A transport robot's rack has three identical cross members: under the middle of the deck, under its rear edge, and as a front guard rail.

- Datum: the middle of the member's length. The side members and posts it joins are of weldable aluminium, with their facing sides 478 mm apart.
- Under the deck it fills the 40 mm between the level of the base plate's top and the deck sheet.
- In the worst case it alone carries 200 kg, standing on a base 300 mm wide at mid-length.
- It may weigh 0.5 kg at most.
- The joined rack passes through wet treatment baths, so no liquid may stay inside.
- 1,500 a year.

The weight limit rules out steel: a 40 x 40 x 2 mm tube of this length weighs 1.1 kg in steel and 0.38 kg in aluminium. I use 6063-T6, which is sold as square tube and can be welded to the side members.

The load bends it with 981 x (239 - 75) mm = 161 N m. On a section modulus of about 3,540 mm³ that is 45 MPa, below the roughly 65 MPa that this alloy keeps beside a weld. The tube's own height fills the gap under the deck.

It is sawn square to 478 mm. Welding closes both ends, so one wall has an 8 mm hole 15 mm from each end. These vent the tube during welding and let the baths run out. They lie where bending is small. The wall with the holes faces down in all three places.

The rear member lies on the base plate, and a plain plate would cover its holes. Turned forward instead, they would sit at half height and leave 14 mm of liquid in the tube, about 0.24 litres. So I ask the base plate's designer for two 12 mm holes under this member's centre line, 224 mm to each side of the middle. The member is welded in with its own holes down over them, with 2 mm to spare all round. The plate does not have them yet, and without them the rear member does not drain, so they must be in before the rack is made.

The part in FreeCAD (millimetres):

```python
"""Rack cross."""

import FreeCAD as App
import Part
from FreeCAD import Vector

SIDES = (-1, 1)  # left, right; also rear, front
RACK_TUBE = (40, 2, 3)
POST_X = 259
HALF_TUBE = RACK_TUBE[0] / 2
RACK_X = POST_X - HALF_TUBE
DRAIN_D, DRAIN_IN = 8, 15  # vents for welding and drains for anodising, and their distance from a tube's end


def bar(side, r, length):
    """A square bar along x, centred on the origin, with rounded long edges."""
    box = Part.makeBox(length, side, side, Vector(-length / 2, -side / 2, -side / 2))
    return box.makeFillet(r, [e for e in box.Edges if abs(e.CenterOfMass.x) < 0.01 and e.BoundBox.XLength > length / 2])


def tube(section, length):
    side, wall, r = section
    return bar(side, r, length).cut(bar(side - 2 * wall, r - wall, length))


def drains(half):
    return [(s * (half - DRAIN_IN), 0) for s in SIDES]


cross = tube(RACK_TUBE, 2 * RACK_X)
for x, y in drains(RACK_X):
    cross = cross.cut(Part.makeCylinder(DRAIN_D / 2, HALF_TUBE, Vector(x, y, -HALF_TUBE)))  # this wall is welded in facing down

result = cross
Part.show(result)
```
